The fitter reverses a ratchet by turning this piece with finger and thumb, perhaps with oily gloves. It sits on a Ø29 mm core; depths are below the core's top face. A Ø10 mm bore goes down to 14.3 mm, then a Ø4.7 mm hole passes a 4 mm floor, with a Ø6 mm space beneath for the head of an M3 × 5 screw. A Ø3 mm pin stands 2.2 mm above the core at 8.3 mm radius and must limit the turn to 30° each way. At 8.1 mm depth, a Ø3 × 5.5 mm plunger with a Ø2.8 mm spring behind it, 4.9 mm long as fitted, points radially outwards and ends 6.6 mm from the axis; with the knob at mid-turn it points towards the pin. Only finger loads act on it. Yearly quantity: 4,000.

It is one turned piece: a grip, a stem that carries the plunger, and a thin peg that holds it down. The grip is Ø24 × 8 mm with a domed top and a rolled diamond knurl for oily fingers. Free-cutting steel 11SMnPb30 suits the turning and knurling, and chrome plating keeps it clean.

The Ø9.8 mm stem leaves 0.1 mm a side in the bore, with room for plating. The Ø4.5 mm peg is 0.3 mm longer than the floor is thick, so its M3 screw can be tight while the knob still turns.

The plunger's Ø3.1 mm bore is blind and ends 3.8 mm past the axis, which gives the spring its length and leaves 1.1 mm of stem behind it. A curved recess under the grip, 3.4 mm wide and 2.5 mm deep, takes the standing pin. Its ends are the 30° stops, so no extra stop is needed.

The model, in FreeCAD:

```python
"""Knob, upright on the z axis. The core's top face is at z = CORE_TOP (16.3 mm)."""

import math
import FreeCAD as App
import Part
from FreeCAD import Vector

EDGE = 0.5
POINT_SLOPE = math.tan(math.radians(31))
HUB_H = 14
HUB_PLAY = 0.15
RUN = 0.2
CORE_FLANGE_H = 2
CORE_TOP = HUB_H + 2 * HUB_PLAY + CORE_FLANGE_H
PAWL_Z = 8.2
PIVOT_R = 8.3
PIVOT_D = 3
KNOB_D, KNOB_RIM, KNOB_H, KNOB_TURN = 24, 5.5, 8, 30
TRACK_W, TRACK_DEPTH = 3.4, 2.5  # the pawl's pin stands in this recess and stops the knob
TRACK_ARC = KNOB_TURN - math.degrees((TRACK_W - PIVOT_D) / 2 / PIVOT_R)
KNURLS, KNURL_ANGLE, KNURL_DEPTH = 60, 30, 0.3  # rolled diamond knurl
STEM_D = 10
STEM_Z = 2
PEG_D = 4.5
PEG_Z = -2
PEG_SCREW = 3
PEG_FLOAT, PEG_CORE, PEG_TAP, PEG_DRILL = 0.3, 2.5, 5.8, 6.8  # end play of the knob, and its M3 hole
KNOB_Z, PEG_END = CORE_TOP + HUB_PLAY, PEG_Z - PEG_FLOAT
PLUNGER_HOLE = 3.1
PLUNGER_FLOOR = -3.8

X, Z = Vector(1, 0, 0), Vector(0, 0, 1)

low = KNOB_Z
top = low + KNOB_H

# domed head
dome_h = KNOB_H - KNOB_RIM
dome_r = ((KNOB_D / 2) ** 2 + dome_h**2) / (2 * dome_h)
half = math.asin(KNOB_D / 2 / dome_r) / 2
rim_top = Vector(KNOB_D / 2, 0, low + KNOB_RIM)
crown = Vector(0, 0, top)
outline = Part.makePolygon(
    [
        crown,
        Vector(0, 0, low),
        Vector(KNOB_D / 2 - EDGE, 0, low),
        Vector(KNOB_D / 2, 0, low + EDGE),
        rim_top,  # knurled rim
    ]
)
dome = Part.Arc(
    rim_top,
    Vector(dome_r * math.sin(half), 0, top - dome_r * (1 - math.cos(half))),
    crown,
).toShape()
knob = Part.Face(Part.Wire(outline.Edges + [dome])).revolve(Vector(0, 0, 0), Z, 360)

# knurl
side = KNURL_DEPTH * math.sqrt(2)
for hand in (1, -1):
    furrow = Part.makeBox(side, side, KNOB_H, Vector(-side / 2, -side / 2, -KNOB_H / 2))
    furrow.rotate(Vector(0, 0, 0), Z, 45)
    furrow.rotate(Vector(0, 0, 0), X, hand * KNURL_ANGLE)
    furrow.translate(Vector(KNOB_D / 2, 0, low + KNOB_RIM / 2))
    furrows = [furrow.rotated(Vector(0, 0, 0), Z, i * 360 / KNURLS) for i in range(KNURLS)]
    knob = knob.cut(furrows)

# curved track with round ends
c, s = math.cos(math.radians(TRACK_ARC)), math.sin(math.radians(TRACK_ARC))
r_in, r_out = PIVOT_R - TRACK_W / 2, PIVOT_R + TRACK_W / 2
end_x, end_y = PIVOT_R * c - TRACK_W / 2 * s, PIVOT_R * s + TRACK_W / 2 * c
in_a, in_b = Vector(r_in * c, -r_in * s, low), Vector(r_in * c, r_in * s, low)
out_a, out_b = Vector(r_out * c, -r_out * s, low), Vector(r_out * c, r_out * s, low)
track_wire = Part.Wire(
    [
        Part.Arc(in_a, Vector(r_in, 0, low), in_b).toShape(),
        Part.Arc(in_b, Vector(end_x, end_y, low), out_b).toShape(),
        Part.Arc(out_b, Vector(r_out, 0, low), out_a).toShape(),
        Part.Arc(out_a, Vector(end_x, -end_y, low), in_a).toShape(),
    ]
)
track = Part.Face(track_wire).extrude(Vector(0, 0, TRACK_DEPTH))
knob = knob.cut(track)

# stem and peg
stem = Part.makeCylinder((STEM_D - RUN) / 2, low - STEM_Z, Vector(0, 0, STEM_Z))
peg = Part.makeCylinder(PEG_D / 2, STEM_Z - PEG_END, Vector(0, 0, PEG_END))
knob = knob.fuse(stem).fuse(peg)

# M3
screw_profile = Part.makePolygon(
    [
        Vector(0, 0, PEG_END),
        Vector(PEG_SCREW / 2, 0, PEG_END),
        Vector(PEG_SCREW / 2, 0, PEG_END + PEG_TAP),
        Vector(PEG_CORE / 2, 0, PEG_END + PEG_TAP),
        Vector(PEG_CORE / 2, 0, PEG_END + PEG_DRILL),
        Vector(0, 0, PEG_END + PEG_DRILL + PEG_CORE / 2 * POINT_SLOPE),
        Vector(0, 0, PEG_END),
    ]
)
screw_hole = Part.Face(screw_profile).revolve(Vector(0, 0, 0), Z, 360)
plunger_hole = Part.makeCylinder(
    PLUNGER_HOLE / 2, STEM_D - PLUNGER_FLOOR, Vector(PLUNGER_FLOOR, 0, PAWL_Z), X
)
knob = knob.cut(screw_hole).cut(plunger_hole)

result = knob.removeSplitter()
Part.show(result)
```
